This is the operator's half of the housing of a hand-held hoist pendant, 30,000 a year, used outdoors at -25 to +40 °C, IP65 and double insulated round 230 V contacts. It closes on a 311 × 79 mm frame 10 mm thick, pressing a 2 mm gasket to 1.5 mm in a groove 2.5 mm wide and 3.5 mm deep, but only 1.6 mm deep where it climbs over a 42 mm cable collar with 13 mm high lugs, 61 mm across, at the -x end and a 45 × 30 mm port at the other; from the frame's centre, 3.9 mm screws arrive at (0, ±32) and (±120, ±32), through spigots 6.6 mm across that stand 3 mm above the frame, and 2.9 mm ones at (±60, ±30). It carries a 19 × 52 mm label at x = -124, a stop at (-76, 0) and, from there at 30 mm pitch, six buttons 11.2 mm high, on 40 mm wide legend plates centred at y = -3, in 22.4 mm holes with 3.2 mm notches toward -y; a button takes 100 N, the stop 150 N and 2.2 N m through a key reaching 12.7 mm from its axis.

The shell has to seal, insulate and hold seven operators, so it is one injection moulding in flame-retardant PP, with 3 mm walls and sides drafted 2° for a straight pull. Only beside the port is the end wall thinner, about 1.1 mm, where the frame's ramps for the gasket stand behind it.

The operators stand in a well about 10 to 12 mm deep, so its rim is about level with the 11.2 mm buttons. Its floor is 42.5 mm wide for the 40 mm legend plates.

That floor is 3 mm thick at the buttons and 6 mm in a 30 mm round pad at the stop. There 2.2 N m arrives as 2200 / 12 = 183 N. With 0.5 mm left free at the key's end, it bears on 1.6 × 5.5 mm, or 21 MPa, which is to be tested at +40 °C. A 3 mm panel would leave 1.6 × 2.5 mm and 46 MPa, more than PP stands.

A 1.4 mm thick tongue reaches 2 mm into the groove, but only 0.1 mm over the collar and the port, and squeezes the gasket by 25%. The screw pilots are blind, so no screw hole opens on the face.

The model, in build123d:

```python
"""Front shell."""

from math import asin, cos, degrees, radians, tan
from build123d import *

LENGTH, WIDTH, BOW, CORNER = 310, 78, 5, 16
FRONT = 33.5
FRONT_EDGE = 9
CROWN = 150
CAMBER = 8000
BAND = 5
SIDE_DRAFT = 2
WALL = 3
DRAFT = 0.6
TONGUE = (1.5, 2.9)
WEB, SADDLE_GROOVE, SADDLE_PLAY, GASKET_H, SQUEEZE = 1.5, 1.6, 0.2, 2, 0.5
END_INSET = 0.5
WELL_X, WELL_Y, FLOOR, WELL_EDGE = 14.5, -3, 20.3, 3.5
WELL_FLOOR, WELL_MOUTH = (221, 42.5, 3, 3), (236, 49, 4, 7)  # length, width, bow, corner
LABEL_X = -124
LABEL_L = 19
LABEL_W = 52
LABEL_RECESS = 0.3
COVER_SCREWS = [(x, y) for x in (-120, 0, 120) for y in (-32, 32)]
BOSS_R = 4.6
COVER_PILOT = 3.2
PILOT_DEPTH = 21
SPIGOT_R, SPIGOT_H, SPIGOT_PLAY = 3.3, 3, 0.4
COLLAR_R = 21
LUG_Y = 24
LUG_R = 6.5
SEAT_X = -146
PORT_W = 45
PORT_H = 30
PORT_SLOPE = 4
PORT_BACK = 147.5
PORT_RAMP, SKIN = (63, 35), 1.1  # width and slope of the gasket's way over the port, and the shell's wall before it
PITCH, STOP_X = 30, -76
STATIONS = [STOP_X + PITCH * i for i in range(7)]
HOLE_D = 22.4
NOTCH_W = 3.2
NOTCH_ACROSS = 24.1
STOP_PANEL = 6
BEZEL_R = 14.2
EAR_Y = 30
SHELL_SCREWS = [(x, y) for x in (-60, 60) for y in (-EAR_Y, EAR_Y)]
SMALL_PILOT = 2.4
SMALL_BOSS = 6.2
CUT, KEEP = Mode.SUBTRACT, Mode.INTERSECT
UP, DOWN = (Align.CENTER, Align.CENTER, Align.MIN), (Align.CENTER, Align.CENTER, Align.MAX)
SIDES = (Rot(Z=0), Rot(Z=180))
LABEL_AT = Pos(Z=FRONT - CAMBER) * Rot(Y=degrees(asin(LABEL_X / CAMBER))) * Pos(Z=CAMBER - LABEL_RECESS)


def span(u0, u1, v0, v1):
    """A rectangle between its edges."""
    return Pos((u0 + u1) / 2, (v0 + v1) / 2) * Face.make_rect(abs(u1 - u0), abs(v1 - v0))


def bowed(length, width, bow, corner, inset):
    """A rounded rectangle whose ends bow outward."""
    x, y = length / 2 - bow, width / 2
    with BuildSketch() as sketch:
        with BuildLine():
            ThreePointArc((x, -y), (length / 2, 0), (x, y))
            Line((x, y), (-x, y))
            ThreePointArc((-x, y), (-length / 2, 0), (-x, -y))
            Line((-x, -y), (x, -y))
        make_face()
        fillet(sketch.vertices(), corner)
        if inset:
            offset(amount=-inset)
    return sketch.sketch


def plan(inset, shorter=0):
    return bowed(LENGTH - 2 * shorter, WIDTH, BOW, CORNER, inset)


def device_hole():  # IEC 60947-5-1 size 22 with its notch
    with BuildSketch() as sketch:
        Circle(HOLE_D / 2)
        add(span(-NOTCH_W / 2, NOTCH_W / 2, HOLE_D / 2 - NOTCH_ACROSS, 0))
    return sketch.sketch


def collar_outline(grow=0):
    with BuildSketch() as sketch:
        Circle(COLLAR_R + grow)
        SlotCenterToCenter(2 * LUG_Y, 2 * (LUG_R + grow))
    return sketch.sketch


def port_outline(grow=0, width=PORT_W, slope=PORT_SLOPE):
    y, z = width / 2 + grow / cos(radians(slope)), PORT_H / 2 + grow
    top = y - z * tan(radians(slope))
    with BuildSketch() as sketch:
        Polygon((y, 0), (top, z), (-top, z), (-y, 0), (-top, -z), (top, -z), align=None)
        fillet([v for v in sketch.vertices() if abs(v.Y) > 1], max(2.5 + grow, 0.8))
    return sketch.sketch


def port_ramps(grow, inset):  # they lead the gasket over the port at a slope that the tongue presses without wiping
    with BuildPart() as part:
        extrude(Plane.YZ.offset(PORT_BACK - 2 * WALL) * port_outline(grow, *PORT_RAMP), PORT_H)
        extrude(plan(inset), PORT_H, both=True, taper=DRAFT, mode=KEEP)
    return part.part


def saddle(half, grow):
    """The joint between frame and shells: flat along the band, rising over collar and port."""
    with BuildPart() as part:
        Box(2 * LENGTH, 2 * WIDTH, 2 * half)
        extrude(Plane.YZ.offset(SEAT_X + WALL) * collar_outline(grow), -WIDTH)
        extrude(Plane.YZ.offset(PORT_BACK - WALL) * port_outline(grow), WIDTH)
        add(port_ramps(grow, SKIN))
    return part.part


def seal_track(insets, lift, taper=DRAFT):
    """A wall round the outline that starts `lift` above the floor of the gasket groove."""
    with BuildPart() as part:
        extrude(plan(insets[0], END_INSET), COLLAR_R + SQUEEZE, taper=-taper)
        extrude(plan(insets[1], END_INSET), COLLAR_R + SQUEEZE, taper=taper, mode=CUT)
        add(saddle(WEB + lift, lift - SADDLE_GROOVE), mode=CUT)
    return part.part


def hull(height, edge, inset=0, crowned=False):
    with BuildPart() as part:
        extrude(Pos(Z=BAND) * plan(inset), height if crowned else height - BAND - inset, taper=SIDE_DRAFT)
        if crowned:
            with BuildSketch(Plane.YZ) as section:
                with Locations((0, height - CROWN)):
                    Circle(CROWN - inset)
                Rectangle(2 * WIDTH, 3 * height, mode=KEEP)
            axis = Axis((0, 0, height - CAMBER), (0, 1, 0))
            revolve(section.sketch.rotate(axis, -3), axis, 6, mode=KEEP)
        fillet(part.faces().sort_by(Axis.Z)[-1].edges(), edge - inset)
    return part.part


def well(grow):
    with BuildPart() as part:
        loft([Pos(WELL_X, WELL_Y, FLOOR - grow) * bowed(*WELL_FLOOR, -0.8 * grow),
              Pos(WELL_X, WELL_Y, FRONT + 1) * bowed(*WELL_MOUTH, -grow)], ruled=True)
        fillet(part.faces().sort_by(Axis.Z)[0].edges(), 1 + grow)
    return part.part


def screw_posts(radius, z, places=COVER_SCREWS):  # bosses, each tied to the side wall
    with BuildPart() as part:
        for x, y in places:
            with BuildSketch(Pos(x, y, z) * SIDES[y < 0]):
                Circle(radius)
                Rectangle(1.1 * radius, 2 * BOSS_R, align=(Align.CENTER, Align.MIN))
            extrude(amount=FRONT, taper=-DRAFT)
    return part.part


def spigot_sockets():  # the frame's spigots reach in here and keep the cover screws 4 mm of creepage from the wires
    with BuildPart() as part:
        with Locations([(x, y, BAND) for x, y in COVER_SCREWS]):
            Cone(SPIGOT_R + SPIGOT_PLAY, SPIGOT_R + SPIGOT_PLAY - 0.05, SPIGOT_H, align=UP)
    return part.part


def crown_patch(length, width, thickness):
    with BuildPart() as part:
        with BuildSketch(Plane.YZ):
            with Locations((0, -CROWN)):
                Circle(CROWN + thickness)
                Circle(CROWN, mode=CUT)
            Rectangle(width, width, mode=KEEP)
        extrude(amount=length / 2, both=True)
    return part.part


with BuildPart() as room:
    add(hull(FRONT, FRONT_EDGE, WALL, crowned=True))
    add(well(WALL), mode=CUT)
    add(screw_posts(BOSS_R, BAND), mode=CUT)
    add(screw_posts(SMALL_BOSS / 2, BAND, SHELL_SCREWS), mode=CUT)
    with Locations((STOP_X, 0, FLOOR)):  # a deep notch takes the twist of the stop
        Cone(BEZEL_R + 0.8, BEZEL_R + 1, STOP_PANEL, align=DOWN, mode=CUT)
with BuildPart() as shell:
    add(hull(FRONT, FRONT_EDGE, crowned=True))
    add(well(0), mode=CUT)
    fillet(next(f for f in shell.faces() if f.inner_wires()).inner_wires()[0].edges(), WELL_EDGE)
    add(room.part, mode=CUT)
    add(saddle(BAND, SADDLE_PLAY), mode=CUT)
    add(seal_track(TONGUE, GASKET_H - SQUEEZE))
    add(LABEL_AT * crown_patch(LABEL_L + 1, LABEL_W + 1, 1), mode=CUT)
    for x in STATIONS:
        extrude(Pos(x, 0, FLOOR - STOP_PANEL) * device_hole(), STOP_PANEL, taper=-DRAFT, mode=CUT)
    add(spigot_sockets(), mode=CUT)
    with Locations([(x, y, BAND) for x, y in COVER_SCREWS]):
        Cone(COVER_PILOT / 2, COVER_PILOT / 2 - 0.2, PILOT_DEPTH, align=UP, mode=CUT)
    with Locations([(x, y, BAND) for x, y in SHELL_SCREWS]):
        Cone(SMALL_PILOT / 2 + 0.05, SMALL_PILOT / 2 - 0.15, PILOT_DEPTH, align=UP, mode=CUT)

result = shell.part
```
